- One of two equal halves of a collar that leads a condenser's hot air out through a cabinet door, so that it isn't drawn in again.
- Datum: the centre of the slots in the freezer's rear wall; the door has the same slots straight behind.
- Slot field: 348 wide, 392 high.
- Wall to door: 55 mm. On the door sits a soft foam frame, 10 thick, its band 16 wide, 379 x 419 outside. It seals when squeezed by 2 to 3 mm.
- Air: 0.3 m³/s, about 6 K warmer than the room.
- The door swings shut onto the collar; no other load.
- 240 halves a year.

A whole collar folded from one strip needs at least three bends, and the last one closes round the brake's tool. Half a collar needs a single bend and comes off freely. Two alike, one turned by 180°, close the rectangle.

Together they measure 363 x 403 outside and 360 x 400 inside, so the walls stand 6 and 4 mm clear of the slots and shade none of them. The outside also runs along the middle of the foam's 16 mm band, which forgives a door that hangs a few millimetres off. The air passes at about 2 m/s (0.3 m³/s through 0.144 m²).

The strip is 47.5 wide: 55 less the 10 mm foam, plus 2.5 of squeeze. One leg ends 1.5 mm short, to butt under the other half. The sheet is 1.5 mm stainless 304, which welds to the freezer's wall and needs no paint in warm, damp air.

The model, in build123d:

```python
"""Exhaust duct. Half of the collar that leads the hot air to the rear door, apart from the air that comes in."""

import math
from types import SimpleNamespace as Sizes
from build123d import *

DEPTH = 1250
SKIN = 1.5
FREEZER = Sizes(x=157, y=612, w=396, d=580, top=1420, base=6)


def segments(points, closed=True):
    """Lines (a, b) and arcs (a, mid, b) through corners (u, v), (u, v, chamfer) or (u, v, 0, radius)."""
    at, runs = [Vector(*p[:2]) for p in points], []
    for k, p in enumerate(points):
        if not any(p[2:]):
            runs.append([at[k]])
            continue
        back, on = (at[k - 1] - at[k]).normalized(), (at[(k + 1) % len(at)] - at[k]).normalized()
        half = math.radians(back.get_angle(on)) / 2
        leg = p[2] or p[3] / math.tan(half)
        crown = [] if p[2] else [at[k] + (back + on).normalized() * p[3] * (1 / math.sin(half) - 1)]
        runs.append([at[k] + back * leg, *crown, at[k] + on * leg])
    out = []
    for k, run in enumerate(runs):
        if len(run) > 1:
            out.append(tuple(run))
        following = runs[(k + 1) % len(runs)][0]
        if (closed or k + 1 < len(runs)) and (following - run[-1]).length > 1e-6:
            out.append((run[-1], following))
    return out


def outline(points, plane=Plane.XY):
    """A sketch from its corners."""
    with BuildSketch(plane) as sketch:
        with BuildLine():
            for run in segments(points):
                Line(*run) if len(run) == 2 else ThreePointArc(*run)
        make_face()
    return sketch.sketch


def folded(path, t, radius, plane):
    """The section of a sheet that lies left of a path, with the inner radius at every corner."""
    at = [Vector(*p) for p in path]
    ways = [(b - a).normalized() for a, b in zip(at, at[1:])]
    left = [Vector(-w.Y, w.X) for w in ways]
    near, far = [tuple(at[0])[:2]], [tuple(at[0] + left[0] * t)[:2]]
    for k in range(1, len(at) - 1):
        turns_left = ways[k - 1].cross(ways[k]).Z > 0
        shift = (left[k - 1] + left[k]) * (t / (1 + left[k - 1].dot(left[k])))
        near.append((at[k].X, at[k].Y, 0, radius + t * turns_left))
        far.append((*tuple(at[k] + shift)[:2], 0, radius + t * (not turns_left)))
    return outline([*near, tuple(at[-1])[:2], tuple(at[-1] + left[-1] * t)[:2], *far[::-1]], plane)


DUCT = Sizes(w=363, h=403, seal=16, seal_t=10, squeeze=2.5)

w, h, reach = DUCT.w / 2, DUCT.h / 2, DEPTH - FREEZER.y - FREEZER.d - 2 * SKIN - DUCT.seal_t + DUCT.squeeze
with BuildPart() as part:
    extrude(folded([(-w, h - SKIN), (-w, -h), (w, -h)], SKIN, SKIN, Plane.XY), reach, dir=(0, 0, 1))

result = part.part
```
